Job: carry the push from a wooden handle to the axle bolt of a one-wheeled cultivator. There is one on each side.

Positions are measured from the axle bolt's centre, along the handle:
- The bracket lies on the flat outer face of a frame rail, under the head or spring washer of the M8 axle bolt (15 mm across at most).
- The handle is 44 mm deep and 20 mm thick, and starts at 20 mm. Its inner face is splayed 8.6° outward from the rail's face.
- Two M8 bolts on the handle's centre line, at 33 and 71 mm, hold it to the bracket.
- The handle can be swung about the axle to another height, so the bracket must turn on the rail when the bolt is loosened.
- Design load: 142 N along the middle of the handle.
- Wet soil, outdoor storage.

20,000 pieces a year; a single pattern for both sides would save a tool.

Two flat faces at 8.6° to each other call for a strip with one bend. It is 3 mm S355, 36 mm wide, made in a progressive die that pierces, trims, bends and parts it, then zinc plated.

The push runs through the middle of the handle, 11.5 mm from the middle of the strip. That gives 142 x 11.5 = 1.6 N m. Across a bolt hole 27.5 mm of width remains, so the stress there is about 40 MPa.

The bend is 15 mm from the axle hole. The bolt head reaches only 7.5 mm, so it sits on flat metal. The holes are 8.5 mm, and the strip runs 14 mm past the end ones.

The corners are cropped by 8 x 12 mm and rounded to 3 mm, so no sharp corner is left. The outline is symmetrical about its length, so the same piece turned over fits the other side.

The part in CadQuery (millimetres):

```python
"""Handle bracket."""

from math import radians, tan
import cadquery as cq

M8_HOLE = 8.5
HANDLE_SPLAY = 8.6
BRACKET_BOLTS = (33, 71)
BRACKET_W, BRACKET_T, BRACKET_END, BRACKET_KNEE = 36, 3, 14, 15
BRACKET_CHAMFER, BRACKET_CORNER = (8, 12), 3
BRACKET_ARM = cq.Location((BRACKET_KNEE, 0, BRACKET_T), (0, 1, 0), -HANDLE_SPLAY) * cq.Location((-BRACKET_KNEE, 0, 0))


def bracket_corners(tail):
    """The bracket's outline in the flat, from its axle end to x = tail."""
    (run, rise), half = BRACKET_CHAMFER, BRACKET_W / 2
    side = [(-BRACKET_END, half - rise), (run - BRACKET_END, half), (tail - run, half), (tail, half - rise)]
    return [(x, -y) for x, y in side] + side[::-1]


tail = BRACKET_BOLTS[1] + BRACKET_END
knee = BRACKET_KNEE + BRACKET_T * tan(radians(HANDLE_SPLAY / 2))
end_low = (BRACKET_ARM * cq.Location((tail, 0, -BRACKET_T))).toTuple()[0]
end_top = (BRACKET_ARM * cq.Location((tail, 0, 0))).toTuple()[0]

bracket = (
    cq.Workplane("XZ")
    .polyline([
        (-BRACKET_END, 0),
        (knee, 0),
        (end_low[0], end_low[2]),
        (end_top[0], end_top[2]),
        (BRACKET_KNEE, BRACKET_T),
        (-BRACKET_END, BRACKET_T),
    ])
    .close()
    .extrude(BRACKET_W / 2, both=True)
    .edges(cq.selectors.NearestToPointSelector((BRACKET_KNEE, 0, BRACKET_T)))
    .fillet(BRACKET_T)
    .edges(cq.selectors.NearestToPointSelector((knee, 0, 0)))
    .fillet(2 * BRACKET_T)
)

outline = (
    cq.Workplane("XY")
    .polyline(bracket_corners(tail))
    .close()
    .extrude(2 * BRACKET_T, both=True)
    .edges("|Z")
    .fillet(BRACKET_CORNER)
)
for face, keep in ((cq.Location(), -1), (BRACKET_ARM, 1)):  # cropped corners, square to each arm
    corners = (
        cq.Workplane("XY")
        .center(BRACKET_KNEE + keep * tail / 2, 0)
        .rect(tail, 2 * BRACKET_W)
        .extrude(2 * BRACKET_T, both=True)
        .cut(outline)
    )
    bracket = bracket.cut(cq.Workplane(obj=corners.val().moved(face)))

for face, bolts in ((cq.Location(), (0,)), (BRACKET_ARM, BRACKET_BOLTS)):
    holes = (
        cq.Workplane(cq.Plane(face))
        .pushPoints([(x, 0) for x in bolts])
        .circle(M8_HOLE / 2)
        .extrude(2 * BRACKET_T, both=True)
    )
    bracket = bracket.cut(holes)

result = bracket
```
